- Fixed thread in an aluminium hub, into which the knob of a centrifuge lid is screwed every run.
- Datum: the hub's top face, z = 0, with which the part lies flush.
- Hub recess: 46 mm across and 8 mm deep, then 27 mm across to 22.5 mm. Four M3 threads start at the recess floor on a 36 mm circle, at 45° to the hub's axes.
- Knob: M16 x 2, threaded from 4 to 13 mm below z = 0; a 25 mm shoulder must land on the top face.
- A 6 mm release pin passes through the centre.
- Loads: 2 N m closing torque; 120 N upward when the rotor is carried by its knob.
- Steam at 121 °C, grease.
- 600 a year.

Daily use would wear a thread cut straight into the aluminium hub, so this is a separate part in stainless 303, turned from bar.

The flange, 45.9 mm across and 8 mm thick, centres in the recess with 0.1 mm of play. Four M3 cap screws hold it; their counterbores are 3.2 mm deep, so the heads lie below the top face. A 26 mm body reaches 20 mm down and gives 16 mm of thread, more than the 9 mm the knob uses.

The first 4 mm is opened to 20 mm. It guides the knob in and leaves a flat ring from 20 to 25 mm for the shoulder to land on. The bore goes right through for the pin.

The model, in OpenSCAD:

```openscad
// Hub nut. Its top, on which the knob's shoulder lands, is z = 0.

$fn = 96;

NUT_D = 46;
NUT_PLAY = 0.1;
NUT_FLANGE = 8;
NUT_BODY_D = 26;
NUT_H = 20;
NUT_CHAMFER = 0.5;
THREAD_D = 16;
MOUTH_D = 20;
MOUTH_H = 4;
NUT_CIRCLE = 36;
NUT_SCREWS = 4;
NUT_SCREW_TURN = 45;
M3_CLEAR = 3.4;
M3_SINK_D = 6;
M3_SINK = 3.2;

eps = 0.01;

// Flange and body, with the top and bottom rims chamfered
module blank() {
    flange_r = (NUT_D - NUT_PLAY) / 2;
    body_r = NUT_BODY_D / 2;
    rotate_extrude()
        polygon([
            [0, -NUT_H],
            [body_r - NUT_CHAMFER, -NUT_H],
            [body_r, -NUT_H + NUT_CHAMFER],
            [body_r, -NUT_FLANGE],
            [flange_r, -NUT_FLANGE],
            [flange_r, -NUT_CHAMFER],
            [flange_r - NUT_CHAMFER, 0],
            [0, 0]
        ]);
}

// Through hole of diameter d, widened to sink_d from the top down to sink_h
module counterbore_hole(d, sink_d, sink_h) {
    translate([0, 0, -NUT_H - eps])
        cylinder(d = d, h = NUT_H + 2 * eps);
    translate([0, 0, -sink_h])
        cylinder(d = sink_d, h = sink_h + eps);
}

module nut() {
    difference() {
        blank();
        counterbore_hole(THREAD_D, MOUTH_D, MOUTH_H);
        for (i = [0 : NUT_SCREWS - 1])
            rotate([0, 0, NUT_SCREW_TURN + i * 360 / NUT_SCREWS])
                translate([NUT_CIRCLE / 2, 0, 0])
                    counterbore_hole(M3_CLEAR, M3_SINK_D, M3_SINK);
    }
}

nut();
```
